The clear splash shield of a microplate washer hangs on two of these and is lifted off upwards, without tools, for cleaning. Each one is fixed in the front wall of the base.

All distances run forwards from the wall's front face. The wall is 2 mm thick with a 5.5 mm hole and is reached from behind for an M5 nut, 4.7 mm high. The shield is 3 mm thick here and should hang between 0.3 and 3.3 mm. It has a slot 8.4 mm wide, open at the bottom and round at the top, in a pocket 30 mm wide. Around the pocket the shield's outer skin stands about 9 mm out, and nothing may project beyond that.

The shield weighs 3.4 N, but a hand leaning on it can put 100 N downwards on one side. Buffer splashes and 70% ethanol reach the part. We need 1,000 a year.

Hanging a slotted shield takes a neck to carry it and a head to keep it on. I turn both in one piece with the thread, from 303 stainless steel, which cuts well, and passivate it against the buffer.

The neck is 8 mm in diameter, 0.4 mm less than the slot, so the shield drops on easily. At 3.6 mm long it leaves the 3 mm shield 0.6 mm of play. The head is 19 mm across and laps the slot by 5.3 mm on each side. It ends 8 mm from the wall, inside the shield's outer skin, and its front edge has a 0.8 mm chamfer. There is a small dimple in the front.

The neck's shoulder seats on the wall. The M5 thread reaches 9 mm back, enough for wall and nut with 2.3 mm over. Its 3.8 mm relief is the weakest section. Even without help from the clamped shoulder, 100 N x 3.4 mm / 5.4 mm3 gives 63 MPa there, well below yield.

The model, in CadQuery:

```python
"""Stud."""

import cadquery as cq

COARSE = {2: 0.4, 2.5: 0.45, 3: 0.5, 4: 0.7, 5: 0.8}

NECK_D = 8
NECK_L = 3.6


def turned(*profile):
    """Revolves a (radius, z) outline about z."""
    return cq.Workplane("XZ").polyline(profile).close().revolve(360, (0, 0), (0, 1))


RELIEF = 1.6


def threaded_end(d, length):
    """The outline of a thread below z = 0, from the axis: chamfer, major diameter, relief."""
    root = d / 2 - 0.75 * COARSE[d]
    return [(0, -length), (root, -length), (d / 2, d / 2 - root - length), (d / 2, -RELIEF), (root, -RELIEF), (root, 0)]


STUD_R, STUD_TOP, STUD_THREAD = 9.5, 8, 9
STUD_OUTLINE = [
    *threaded_end(5, STUD_THREAD),
    (NECK_D / 2, 0),
    (NECK_D / 2, NECK_L),
    (STUD_R, NECK_L),
    (STUD_R, STUD_TOP - 0.8),
    (STUD_R - 0.8, STUD_TOP),
    (0, STUD_TOP),
]
STUD_DIMPLE = (3, 1.5)  # diameter, depth

stud = turned(*STUD_OUTLINE).faces(">Z").workplane(origin=(0, 0, STUD_TOP)).hole(*STUD_DIMPLE)

result = stud
```
